A motor starter keeps its own coil energised through a small moving contact; when the supply fails, this contact opens and the motor cannot restart by itself. You design the piece that spans its two fixed tips.

It floats in a window through a plastic post 7.7 mm thick. Measured from the window's sill, the window is 7.4 mm wide for the first 5 mm, then 10.5 mm wide up to its roof at 14 mm. The part rests on the sill and must not slip out lengthwise.

Silver alloy discs, 4 mm across and 1.5 mm high, are brazed under it, 11 mm either side of the post's middle. The post drops 6 mm: the discs touch after 4 mm, and the last 2 mm load the spring. That spring stands between part and roof: 5.1 mm bore, 17.5 mm free length, 0.4 N/mm. I want at least 1.5 N at first touch.

The chamber around it is 17 mm wide and 36 mm long. It carries 0.12 A at 220 V. Yearly need: 20,000.

With only 0.12 A to carry, this bridge is sized by its spring and its window. I blank it from 0.8 mm brass, 30 × 10 mm, which reaches past both discs and stays inside the chamber.

In the middle it narrows to 7 mm over a length of 8.4 mm. The full width goes in through the window's 10.5 mm top, then the waist drops into the 7.4 mm part. The 10 mm shoulders cannot pass there, so the post holds the bridge lengthwise with about 0.4 mm play each way.

A 4 mm peg, half sheared 0.4 mm up from the sheet, centres the spring without another piece. The spring is 14 − 0.8 = 13.2 mm long at first touch and gives (17.5 − 13.2) × 0.4 = 1.7 N; fully shut it gives 2.5 N.

That load bends the bridge by 2.5 × 22 / 4 = 14 N·mm. Counting only the 3 mm of metal beside the peg, the stress is 14 / (3 × 0.8² / 6) = 44 MPa, which brass bears even when brazing has softened it. The silver plating withstands the brazing heat.

CAD program (OpenSCAD, mm):

```openscad
// Auxiliary bridge.

$fn = 96;

POST_L = 8;
AUX_BRIDGE_T = 0.8;
BRIDGE_W = 10;
BRIDGE_L = 30;
WAIST = 7;
SPRING_PEG = 4;

eps = 0.01;

// A whole outline from the corners of its right half.
function mirrored(right) = concat(
    right,
    [for (i = [len(right) - 1 : -1 : 0]) [-right[i][0], right[i][1], right[i][2]]]
);

function xy(c) = [c[0], c[1]];
function unit(v) = v / norm(v);

// The arc of radius r in the square corner p, between its neighbours a and b.
function arc(a, p, b, r) =
    let (u = unit(a - p), v = unit(b - p), n = $fn / 4)
    [for (i = [0 : n]) p + r * (u + v - v * cos(90 * i / n) - u * sin(90 * i / n))];

// A profile through square corners [x, y, radius].
module profile(corners) {
    n = len(corners);
    polygon([
        for (i = [0 : n - 1])
            each arc(xy(corners[(i + n - 1) % n]), xy(corners[i]),
                     xy(corners[(i + 1) % n]), corners[i][2])
    ]);
}

module slab(corners, z0, z1) {
    translate([0, 0, z0])
        linear_extrude(z1 - z0)
            profile(corners);
}

module pins(places, d, z0, z1) {
    for (p = places)
        translate([p[0], p[1], z0])
            cylinder(d = d, h = z1 - z0);
}

NOTCH = POST_L / 2 + 0.2;
BRIDGE_OUTLINE = mirrored([
    [BRIDGE_W / 2, -BRIDGE_L / 2, 2],
    [BRIDGE_W / 2, -NOTCH, 0.5],
    [WAIST / 2, -NOTCH, 0.5],
    [WAIST / 2, NOTCH, 0.5],
    [BRIDGE_W / 2, NOTCH, 0.5],
    [BRIDGE_W / 2, BRIDGE_L / 2, 2]
]);
t = AUX_BRIDGE_T;

difference() {
    union() {
        slab(BRIDGE_OUTLINE, 0, t);
        pins([[0, 0]], SPRING_PEG, t - eps, 1.5 * t);  // half-sheared peg for the spring
    }
    pins([[0, 0]], SPRING_PEG, -eps, t / 2);
}
```
